A spray nozzle hangs on a thin tube below each rotor. Your part joins the tube to the flat underside of the motor's housing.

- Above: a flat face with four M3 studs on a 32 mm circle, standing out 10 mm, about the tube's axis
- Below: the tube, 16 mm outside and 14 mm inside, hanging square to that face. A hose enters it through a slot that starts 53 mm below the tube's top end, and must stay open

The nozzle's tip is 288 mm under the face. It should hang within about 1 mm of true. Crop or a van door may knock it with 50 N from any side. The tube is never taken out; the whole hanger is changed instead. Spray runs down it all day. The yearly number is 800.

The tube must hang true, so the depth of its seat matters most. The hose slot starts 53 mm down, and I take 50 mm. With a 16.2 mm bore on a 16 mm tube, the tilt is at most 0.2 in 50, or about 1 mm at the tip. The gap holds adhesive, over some 2,500 mm² of tube.

The bore ends at a shoulder, where the hole narrows to 14 mm. The tube stops there, so all four nozzles hang at one height.

Outside, the body is 22 mm across and 62 mm long. At the shoulder a 50 N knock gives 13.8 N m on 738 mm³, or 19 MPa, which 6061-T6 takes easily. A 40 mm flange, 5 mm thick, spreads the knock over the face. Its 3.4 mm holes pass the studs, which have 5 mm left for nuts.

All of it is round, so it is turned and bored from bar in one chucking, parted off and drilled in a jig. The lower end is bevelled.

The model, in build123d:

```python
"""Rod socket."""

from build123d import *

CLEAR = {3: 3.4, 4: 4.5, 5: 5.5, 6: 6.6}
UP, DOWN = (0, 0, 1), (0, 0, -1)
ON_BASE = (Align.CENTER, Align.CENTER, Align.MIN)
ROD_FLANGE, ROD_SOCKET, ROD_SEAT, ROD_PCD = (40, 5), (22, 62), (16.2, 50), 32
ROD_STUDS = [(p.position.X, p.position.Y) for p in PolarLocations(ROD_PCD / 2, 4, 45)]
ROD_D = 16
ROD_WALL = 1


def outline(points, plane=Plane.XY, radius=0):
    with BuildSketch(plane) as sketch:
        Polygon(*points, align=None)
        if radius:
            fillet(sketch.vertices(), radius)
    return sketch.sketch


def section(points):
    """The half section, as (radius, height), of a piece that is round about Z."""
    return outline(points, Plane.XZ)


def facing(point, way):
    return Location(Plane(Vector(point), z_dir=way))


def peg(points, way, d, length, mode=Mode.ADD):
    with Locations(*[facing(p, way) for p in points]):
        Cylinder(d / 2, length, align=ON_BASE, mode=mode)


def drill(points, way, d, depth):
    peg(points, way, d, depth, Mode.SUBTRACT)


ROD_SOCKET_PROFILE = [(ROD_SOCKET[0] / 2 - 1.5, -ROD_SOCKET[1]), (ROD_SOCKET[0] / 2, 3 - ROD_SOCKET[1]), (ROD_SOCKET[0] / 2, -ROD_FLANGE[1]), (ROD_FLANGE[0] / 2 - 1, -ROD_FLANGE[1]),
                      (ROD_FLANGE[0] / 2, 1 - ROD_FLANGE[1]), (ROD_FLANGE[0] / 2, 0)]

with BuildPart() as socket:
    revolve(section([(0, -ROD_SOCKET[1]), *ROD_SOCKET_PROFILE, (0, 0)]), Axis.Z)
    drill([(0, 0, -ROD_SOCKET[1])], UP, *ROD_SEAT)
    drill([(0, 0, 0)], DOWN, ROD_D - 2 * ROD_WALL, ROD_SOCKET[1])
    drill(ROD_STUDS, DOWN, CLEAR[3], ROD_FLANGE[1])

result = socket.part
```
